- The board inside an open-backed wooden box on which a seated humanoid rests its feet.
- Datum: the floor, and the box's outer front face.
- Its top must lie 122 mm above the floor, to suit the robot's chair.
- It fits between two upright side boards, 32 mm thick and 456 mm apart inside, and behind a front board 24 mm thick. The sides end 250 mm behind the front face. Each has two 4.2 mm holes for wood screws into the shelf, 60 and 214 mm behind the front face and 110 mm above the floor.
- Each foot is 100 x 205 mm.
- When the robot starts to rise, its whole weight, 560 N, may stand on one foot in mid-span.
- The box is painted red-brown and stays indoors. One a year.

This is a plain shelf that spans 456 mm. Plywood suits it, because it stays flat and hardly shrinks between the sides. It is sawn to 456 x 226 mm from 24 mm board and painted; it needs no shaping.

With the robot's weight in mid-span the bending moment is 560 N x 456 mm / 4 = 64 N m. The stress is 64 N m / (226 x 24² / 6 mm³) = 2.9 MPa, low for plywood.

Two 4 x 50 mm wood screws enter each end through the side boards, 60 and 214 mm behind the box's front face. They go 18 mm into the shelf, in 2.8 mm pilot holes, so the plies do not split. The holes lie at mid-thickness, with 10 mm of wood above and below. The 226 mm depth takes the whole length of a foot.

These screws only hold the shelf in place, as they are too short to carry it. A foot close to one side would put nearly all of the 560 N on two of them, some 280 N each. A screw that is loaded sideways should enter by six diameters, here 24 mm; these fall 6 mm short, and in the edge of plywood.

So each end of the shelf must rest on a hardwood batten of 24 x 24 x 200 mm. The side boards have none yet: both battens are asked of their designer, and until they are in, the robot's feet must stay off the shelf. Each is glued to the inside of its side board, with its top 98 mm above the floor, from 37 to 237 mm behind the box's front face. Two 4 x 50 mm wood screws hold it, driven from inside the box: they pass its 24 mm and go 26 mm into the side board, which leaves 6 mm of wood before their tips. With all of the 560 N on one batten, its glue bears 560 N / (24 x 200 mm²) = 0.12 MPa, which is little for wood glue. The shelf is pressed down on both battens before its own screws are tightened.

The model, in build123d:

```python
"""Footrest. z = 0 is the floor; y runs to the back, and the box's outer front face lies at y = -470."""

from build123d import *

X = Vector(1, 0, 0)
LEFT, RIGHT = 1, -1
SIDES = {LEFT: "left", RIGHT: "right"}
BELOW = (Align.CENTER, Align.CENTER, Align.MAX)


def seat(origin, z_dir, x_dir=None):
    """A frame on a face."""
    return Location(Plane(origin=origin, z_dir=z_dir, x_dir=x_dir))


def row(points, z_dir):
    return [seat(p, z_dir) for p in points]


def drill(places, diameter, depth):
    with Locations(*places):
        Cylinder(diameter / 2, depth, align=BELOW, mode=Mode.SUBTRACT)


def slab(x0, x1, y0, y1, z0, z1, mode=Mode.ADD):
    with Locations(((x0 + x1) / 2, (y0 + y1) / 2, (z0 + z1) / 2)):
        Box(abs(x1 - x0), abs(y1 - y0), abs(z1 - z0), mode=mode)


def each(screws):
    return [*screws[LEFT], *screws[RIGHT]]


WOOD_LENGTH = 50
WOOD_PILOT = 2.8
BOX_HALF = 260
BOX_FRONT = -470
BOX_BACK = -220
BOX_SIDE_T = 32
BOX_FRONT_T = 24
BOX_INNER = BOX_HALF - BOX_SIDE_T
FOOTREST, FOOTREST_T = 122, 24  # top of the board that the feet stand on
FOOTREST_SCREWS = {s: row([(s * BOX_INNER, y, FOOTREST - FOOTREST_T / 2) for y in (BOX_FRONT + 60, BOX_BACK - 36)], s * X) for s in SIDES}


def wood_pilot(places, grip):
    drill(places, WOOD_PILOT, WOOD_LENGTH - grip + 1)


with BuildPart() as board:
    slab(-BOX_INNER, BOX_INNER, BOX_FRONT + BOX_FRONT_T, BOX_BACK, FOOTREST - FOOTREST_T, FOOTREST)
    wood_pilot(each(FOOTREST_SCREWS), BOX_SIDE_T)  # these screws only hold it in place: battens on the side boards must carry it

result = board.part
```
